Design the winding for one tooth of a twelve-tooth motor. Four in series make a phase, which needs 132 turns and no more than 0.7 ohm at 20 °C, and carries 5.7 A continuously and 17.7 A at peak.

Datum: core front face z = 0, motor axis x = 0, tooth along x. Over its insulation the tooth is 6.7 mm wide. The wire may lie between x = 26.0 and 34.0 beside the tooth; the slot's floor stands square to the 15° plane named below, so the outer limit falls by 0.27 mm for each millimetre out from the tooth's side. The core is 50 mm long, with a rounded saddle 2.1 mm high at each end. The next coil begins beyond a plane through the axis, 15° from the tooth's middle; keep 0.23 mm from that plane for insulation.

The ends go to 1 mm pins at (34.8, −4.68) and (34.4, 6.32), standing from z = 51 to 58.6. The segment is wound alone, with both sides open. 360,000 a year.

A quarter of 132 is 33 turns. I wind them in enamelled copper of 0.8 mm, 0.83 over the enamel. One coil takes about 4.4 m, so a phase has 0.0175 × 17.5 / 0.503 = 0.61 ohm. Wire of 0.71 mm would give 0.77 and miss the limit. With the same layers, 0.85 mm wire would run into the insulation at the joint plane.

The room is a wedge, so the layers hold 9, 7, 7, 7 and 3 turns at 0.86 mm pitch. The last three lie toward the yoke, where the wedge is wider; no wire comes nearer the joint plane than 0.28 mm.

Each turn stays in its row along the core and over the front end, and steps to the next row at the rear end. That keeps the sides parallel and the layers tight. With the leads exactly in their rows, though, two crossings at the rear would cut into them: the first 0.10 mm into the start, the last 0.03 mm into the end. So the wire from the start down to the front end lies 0.12 mm nearer the yoke than its row, and the wire from the front end up to the end 0.04 mm nearer the bore. That leaves 0.84 mm between centres at both crossings, where the enamelled wire needs 0.83. The start still keeps 0.02 mm from the slot's outer limit, and beside the end the next row is empty.

The first turn starts beside the yoke. Both ends leave at the rear and bend outward at z = 55, where each lies against its pin for soldering.

CAD program (build123d, mm):

```python
"""Coil."""

import math
from build123d import *

SHEET, SHEETS = 0.5, 100  # in each of the twelve segments
STACK = SHEET * SHEETS
TOOTH_W = 6.3
TIP_BACK = 25.8
LINER_T = 0.2
SADDLE_H = 2.1
SADDLE_R = 0.8
WIRE_D, ENAMEL, WIRE_PITCH, WIRE_PLAY, LEAD_H, LEAD_R = 0.8, 0.015, 0.86, 0.03, 5, 1.2
LAYERS = [range(8, -1, -1), range(1, 8), range(6, -1, -1), range(1, 8), range(6, 3, -1)]  # each layer's rows, as wound: 33 turns
START_SHIFT, END_SHIFT = 0.12, -0.04  # along x, from the lead's row; they clear the crossings beside the leads
PIN_D = 1
PINS_AT = [(34.8, -4.68), (34.4, 6.32)]  # for the coil's start and end


def lift(layer):
    """How far the middle of a layer's wire lies from the insulation."""
    return WIRE_D / 2 + WIRE_PLAY + layer * WIRE_PITCH


def row_x(row):
    return TIP_BACK + LINER_T + lift(row)


def side_y(layer):
    return TOOTH_W / 2 + LINER_T + lift(layer)


def coil_bends():
    """The wire's square bends from its start pin to its end pin: where each begins and ends, the ways in and out, and its radius."""
    x, y, z = Vector(1, 0, 0), Vector(0, 1, 0), Vector(0, 0, 1)

    def bend(corner, way_in, way_out, radius, step=0):
        return Vector(corner) - way_in * radius, Vector(corner) + way_out * radius + x * step, way_in, way_out, radius

    # A turn crosses the front end in its own row, where a layer's last one climbs to the next, and steps a row at the rear end
    turns = [(row, layer, layer + (row == rows[-1] and rows is not LAYERS[-1])) for layer, rows in enumerate(LAYERS) for row in rows]
    bends = [bend((row_x(turns[0][0]) + START_SHIFT, -side_y(0), STACK + LEAD_H), -x, -z, LEAD_R)]
    for k, (row, down, up) in enumerate(turns):
        front, rear, radius = -SADDLE_H - lift(up), STACK + SADDLE_H + lift(up), SADDLE_R + lift(up)
        # The first turn comes into its row at the front end, and the last one leaves its row there
        shift_in, shift_out = START_SHIFT if k == 0 else 0, END_SHIFT if k + 1 == len(turns) else 0
        bends += [bend((row_x(row) + shift_in, -side_y(down), front), -z, y, SADDLE_R + lift(down), -shift_in), bend((row_x(row), side_y(up), front), y, z, radius, shift_out)]
        if k + 1 < len(turns):
            step = (turns[k + 1][0] - row) * WIRE_PITCH / 2
            bends += [bend((row_x(row), side_y(up), rear), z, -y, radius, step), bend((row_x(row) + step, -side_y(up), rear), -y, -z, radius, step)]
    return bends + [bend((row_x(row) + END_SHIFT, side_y(up), STACK + LEAD_H), z, x, LEAD_R)]


def coil_ends():
    """Both ends are bent outward and lie against their pins."""
    bends = coil_bends()
    return [Vector(pin[0] + PIN_D / 2, end.Y, end.Z) for pin, end in zip(PINS_AT, (bends[0][0], bends[-1][1]))]


(at, end), edges = coil_ends(), []
for enter, leave, way_in, way_out, radius in coil_bends():
    step, corner = leave - enter - (way_in + way_out) * radius, Edge.make_tangent_arc(enter, way_in, leave)
    if step.length > 0.01:  # a quarter of a helix, eased into its straights
        helix = [enter + (way_in * math.sin(k * math.pi / 2) + way_out * (1 - math.cos(k * math.pi / 2))) * radius + step * k for k in (0.1, 0.3, 0.5, 0.7, 0.9)]
        corner = Edge.make_spline([enter - way_in * 0.1 * radius, *helix, leave + way_out * 0.1 * radius], [way_in, way_out])
    edges, at = edges + [Edge.make_line(at, corner @ 0), corner], corner @ 1
with BuildPart() as coil:
    way = Wire(edges + [Edge.make_line(at, end)])
    with BuildSketch(Plane(origin=way @ 0, z_dir=way % 0)):
        Circle(WIRE_D / 2 + ENAMEL)
    sweep(path=way, clean=False)

result = coil.part
```
